Four body panels of a delivery robot meet in an upright seam on each side. Design the member behind that seam, one part for both sides, so 4,000 a year. Datum: its foot on the deck, z up, x = 0 at the face that the panels touch, y = 0 at the seam.

- Panels: M3 screws at y = ±9, z = 283, 395, 438 and 538.
- Frame: brackets on the foot's outer face and, at shelf height, on the inner face, with M4 screws at y = ±9, z = 17 and 363.
- Top cover: rests at z = 644 with a pad 30 mm wide. Above that the pad lies against a face at x = −4, held by one M3 screw at z = 656, at y = 9 on one side of the robot and −9 on the other.

A guest leaning on the cover's rim can put 200 N on one member. Nothing supports it above the shelf.

This is a straight member with threads in it, so I start from flat bar: 30 × 8 mm 6061-T6, sawn to 668 mm. Thirty millimetres gives each panel edge its own row of screws, with 6 mm from hole centre to bar edge. Eight millimetres gives M3 a thread of more than two diameters, so no nuts are needed behind.

The one milled feature is at the top. Half the thickness is cut away over the last 24 mm, which leaves a shoulder for the cover and a 4 mm tongue behind its pad. On the 4 × 30 mm shoulder, 200 N presses with 1.7 N/mm².

From the upper bracket screws to the shoulder the bar stands free for 281 mm. As a column fixed only at its foot it would buckle at about 2,800 N, so it has ample reserve.

Every hole is paired about y = 0. Turned half round, the same rail serves the other side.

CAD program (FreeCAD, mm):

```python
"""Seam rail."""

import FreeCAD as App
import Part
from FreeCAD import Vector

RIGHT = Vector(1, 0, 0)
SIDES = (1, -1)
PLATE = 3
RAIL_X, RAIL_W, RAIL_T, RAIL_SEAT, RAIL_TOP = 209.5, 30, 8, 861, 885  # flat bars behind the seams; the top cover stands on their shoulders
TONGUE_X = 205.5
RIM_SCREW_Z = 873
RAIL_HOLE = 17
SEAM_SCREW_Y, LOW_SCREWS, HIGH_SCREWS = 9, (500, 612), (655, 755)
DECK_Z = 214
DECK_TOP = DECK_Z + PLATE
SHELF_Z = 560
SHELF_TOP = SHELF_Z + PLATE


def rail_holes():
    """Each tapped hole through a rail: thread, y, z."""
    levels = [(3, z) for z in (*LOW_SCREWS, *HIGH_SCREWS, RIM_SCREW_Z)] + [(4, z + RAIL_HOLE) for z in (DECK_TOP, SHELF_TOP)]
    return [(d, s * SEAM_SCREW_Y, z - DECK_TOP) for d, z in levels for s in SIDES]


rail = Part.makeBox(RAIL_T, RAIL_W, RAIL_TOP - DECK_TOP, Vector(-RAIL_T, -RAIL_W / 2, 0))
rail = rail.cut(Part.makeBox(RAIL_X - TONGUE_X, RAIL_W, RAIL_TOP - RAIL_SEAT,
                             Vector(TONGUE_X - RAIL_X, -RAIL_W / 2, RAIL_SEAT - DECK_TOP)))
for d, y, z in rail_holes():
    rail = rail.cut(Part.makeCylinder(d / 2, RAIL_T + 2, Vector(-RAIL_T - 1, y, z), RIGHT))

result = rail
Part.show(result)
```
